Two pins in the floor of a centrifuge rotor's socket drop between the teeth of the drive spindle and turn the rotor. Datum: the socket's floor.

- Hole: reamed Ø3.2, 6 deep, countersunk to Ø3.8, in titanium. It opens by about 0.007 mm at speed.
- Hole centres lie 7.25 mm from the rotor's axis; the flat floor ends at 9.5 mm.
- The spindle's teeth need a Ø3.2 pin standing 5 mm off the floor, and must find their way past its end.
- Worst load: 276 N sideways, up to 3.7 mm off the floor, if one pin takes all the torque.
- Speed: 80,000 rpm. Washed with water and ethanol.
- The pin must not work loose or sink.
- 600 a year.

Bending at the mouth of the hole decides the steel. 276 N at 4 mm from firm support gives about 340 MPa in a Ø3.22 shank, and the pin's own centrifugal load brings it to about 360. Stainless 420 at 50 HRC carries that easily, resists wear from the teeth and stands washing.

The pin is turned, hardened, ground and passivated. Its shank is Ø3.222, so 0.022 mm tight; 0.015 remains when the hole opens at speed. It is 5 mm long in a 6 mm hole, so it never bottoms, and a tapered end starts it straight.

A collar, Ø4.4 x 0.6, stops the press stroke and sets the height. It reaches 9.45 mm from the rotor's axis, just inside the flat floor. The free end has a 1.3 mm radius that leads the teeth past.

CAD program (OpenSCAD, mm):

```openscad
// Drive pin.

$fn = 96;

EDGE = 0.4;
PIN_D = 3.2;
PIN_COLLAR_D = 4.4;
PIN_NOSE = 1.3;
// hardened, ground and pressed in up to the collar
PIN_SUNK = 5;
PIN_PROUD = 5;
PIN_COLLAR_H = 0.6;
PIN_TIGHT = 0.022;
PIN_R = (PIN_D + PIN_TIGHT) / 2;

PIN_TIP = concat(
    [for (i = [0 : $fn / 4])
        let (a = -90 + i * 360 / $fn)
        [PIN_D / 2 - PIN_NOSE + PIN_NOSE * cos(a), -PIN_PROUD + PIN_NOSE + PIN_NOSE * sin(a)]],
    [[PIN_D / 2, -PIN_COLLAR_H], [PIN_COLLAR_D / 2, -PIN_COLLAR_H]]
);
PIN_SHANK = [
    [PIN_COLLAR_D / 2, 0],
    [PIN_R, 0],
    [PIN_R, PIN_SUNK - EDGE],
    [PIN_R - EDGE / 3, PIN_SUNK]
];

module pin() {
    rotate_extrude()
        polygon(concat([[0, -PIN_PROUD]], PIN_TIP, PIN_SHANK, [[0, PIN_SUNK]]));
}

pin();
```
